- Links a robot's tool adapter to a 1,100 mm suction bar and spreads the hold on that bar.
- Datum: the middle of both, with the bar running lengthwise.
- Adapter: face 144 mm long and 48 mm wide, two M6 threads 14 mm deep at ±62 mm.
- Bar: 25 mm wide face with one lengthwise slot for M5 nuts; slot lips 2 mm thick.
- The bar must come off without disturbing the adapter.
- Worst load: 96 N m from the wrist drive, tipping the bar end over end.
- Light, since it counts as payload. Indoor use beside bare cells: no sharp edges.
- One per robot, 800 robots a year.

Held only over the adapter's 124 mm screw span, the bar would pull at its fixings with 96 / 0.124 = 774 N. Screws at ±166 mm bring that down to 289 N even if the outer pair works alone; a second pair at ±104 mm helps. So the saddle is 364 mm long.

It is a 30 × 18 mm flat of 6061-T6, drilled and counterbored from both sides. At the M6 holes, the weakest section, the outer screw's 289 N × 0.104 m = 30 N m bends it at roughly 28 MPa.

The two M6 screws enter from the bar's side, with heads sunk in 10 mm deep counterbores so the bar lies flat over them. The four M5 screws enter from the other side, beyond the adapter's ends, where a key reaches them. The bar therefore comes off alone.

The rims of the two faces toward adapter and bar are broken by 0.4 mm; the four short corner edges between them, and the mouths of the M5 counterbores, still need deburring.

The part in CadQuery (millimetres):

```python
"""Saddle. y runs along the bar and z across it, both from the middle; x points toward the bar and counts from the robot's tool flange, so the adapter's face lies at x = 112 and the bar's at x = 130."""

import cadquery as cq

CLEAR = {5: 5.5, 6: 6.6}  # clearance hole per metric thread

BAR_TOP = 130
ADAPTER_HIGH = 112
SADDLE_HALF, SADDLE_WIDE, SADDLE_SCREWS, ADAPTER_SCREWS = 182, 30, [(y, 0) for y in (-166, -104, 104, 166)], [(-62, 0), (62, 0)]
SADDLE_SEAT = BAR_TOP - 10

blank = (
    cq.Workplane("YZ", origin=(ADAPTER_HIGH, 0, 0))
    .rect(2 * SADDLE_HALF, SADDLE_WIDE)
    .extrude(BAR_TOP - ADAPTER_HIGH)
)

# Edge break
part = blank.faces("<X or >X").edges().chamfer(0.4)

# Bar screw holes and counterbores
part = (
    part.faces("<X")
    .workplane(origin=(0, 0, 0))
    .pushPoints(SADDLE_SCREWS)
    .cboreHole(CLEAR[5], 10, SADDLE_SEAT - ADAPTER_HIGH)
)

# Adapter screw holes and counterbores
part = (
    part.faces(">X")
    .workplane(origin=(0, 0, 0))
    .pushPoints(ADAPTER_SCREWS)
    .cboreHole(CLEAR[6], 11, 10)
)

result = part
```
